- Backs a sheet-metal junction box that hangs under a robot's forearm and holds a cable conduit.
- Datum: centre of the rear mounting pad, x forward along the forearm, in mm.
- Two cast pads, each with a face 26.5 long and 54.5 wide, at x = 0 and x = 150. Each has two M6 threads, 32 apart across the forearm.
- The box is of 2 mm steel, 104 wide and 102 deep, and runs from x = -70 to 190. The same four screws pass through it.
- The conduit leaves the box's front end and tugs at it whenever the wrist bends.
- Mist and dust. 1,500 a year.

Bolted straight to the pads, the box's thin back would span 123.5 mm between them and flex with each tug of the conduit. A plate between pads and box supports that back over nearly its whole length.

I choose 4 mm S235. At twice the box's thickness it is eight times as stiff in bending for the same width. Flat laser-cut sheet is enough, as all four holes run straight through. They are 6.6 mm for the M6 screws, which clamp box, plate and pad together.

The plate is 104 mm wide, flush with the box's sides, and its corners have a 6 mm radius. It starts 20 mm inside the box's rear end, and runs on 90 mm past the front.

The model, in build123d:

```python
"""Box plate. The datum, the centre of the rear pad's face, is at (470, 0, -64) here; x is forward and z up."""

from build123d import *

X = Vector(1, 0, 0)
Z = Vector(0, 0, 1)
CLEARANCE = {3: 3.4, 4: 4.5, 5: 5.5, 6: 6.6, 8: 9, 10: 11, 12: 13.5, 16: 17.5, 20: 22}  # ISO 273
COUNTERBORE = {4: 7.6, 5: 9.5, 6: 11, 8: 15, 10: 20, 12: 20.5, 16: 25}
FOREARM_PADS = (470, 620)
PAD_Z = -64
BOX_Y = (-52, 52)
BOX_PLATE = (420, 750, 4)


def seat(point, out, turn=0):
    """A place at the point whose z axis is out."""
    return Plane(point, X if abs(out.X) < 0.5 else Z.cross(out) * out.X, out).location * Rot(0, 0, turn)


def spots(out, level, points):
    """Places on the face at that level which looks along out; a point gives the other two coordinates."""
    k = [abs(c) for c in out].index(1)
    return [seat((*p[:k], level, *p[k:]), out) for p in points]


HERE = Location()
BOX_HOLES = [(x, y) for x in FOREARM_PADS for y in (-16, 16)]
BOX_TOP = PAD_Z - BOX_PLATE[2]


def plane(axis, level):
    """The sketch plane square to the axis; its coordinates are the other two, in their usual order."""
    return Plane.YZ.offset(level) if axis.X else Plane.XZ.offset(-level) if axis.Y else Plane.XY.offset(level)


def oblong(u, v):
    return [(u[0], v[0]), (u[1], v[0]), (u[1], v[1]), (u[0], v[1])]


def outline(on, corners, radius=0, inset=0):
    """A polygon, given anticlockwise, moved inward by inset, with round corners."""
    points = [Vector(p) for p in corners]
    normals = [Z.cross(b - a).normalized() for a, b in zip(points, points[1:] + points[:1])]
    moved = [p + (m + n) * (inset / (1 + m.dot(n))) for p, m, n in zip(points, normals[-1:] + normals, normals)]
    with BuildSketch(on) as sketch:
        Polygon(*moved, align=None)
        if radius:
            fillet(sketch.vertices(), max(radius - inset, 2))
    return sketch.sketch


def prism(axis, corners, span, radius=0, inset=0):
    with BuildPart() as part:
        extrude(outline(plane(axis, span[0]), corners, radius, inset), span[1] - span[0], dir=axis)
    return part.part


def block(x, y, z, radius=0, axis=Z):
    """A box between three spans, with round edges along the axis."""
    spans = [sorted(x), sorted(y), sorted(z)]
    along = spans.pop(tuple(axis).index(1))
    return prism(axis, oblong(*spans), along, radius)


def turned(profile, place=HERE):
    """A profile of (radius, z) revolved about the z axis of the place."""
    with BuildPart() as part:
        with BuildSketch(Plane(place * Plane.XZ.location)):
            Polygon(*profile, align=None)
        revolve(axis=Axis(place))
    return part.part


def sleeve(outside, bore, z0, z1, place=HERE, edge=0):
    """A round bar or tube, its outer edges chamfered."""
    r = outside / 2
    rim = [(r - edge, z0), (r, z0 + edge), (r, z1 - edge), (r - edge, z1)] if edge else [(r, z0), (r, z1)]
    return turned([(bore / 2, z0), *rim, (bore / 2, z1)], place)


def cut(tool, places=(HERE,)):
    with Locations(*places):
        add(tool, mode=Mode.SUBTRACT)


def drilled(places, diameter, depth):
    cut(sleeve(diameter, 0, -depth, 0), places)


def bolt_holes(places, size, depth, sunk=0):
    """Clearance holes below each head's seat, and counterbores above it."""
    drilled(places, CLEARANCE[size], depth)
    if sunk:
        cut(sleeve(COUNTERBORE[size], 0, 0, sunk), places)


with BuildPart() as part:
    add(block(BOX_PLATE[:2], BOX_Y, (BOX_TOP, PAD_Z), 6))
    bolt_holes(spots(Z, PAD_Z, BOX_HOLES), 6, BOX_PLATE[2])

result = part.part
```
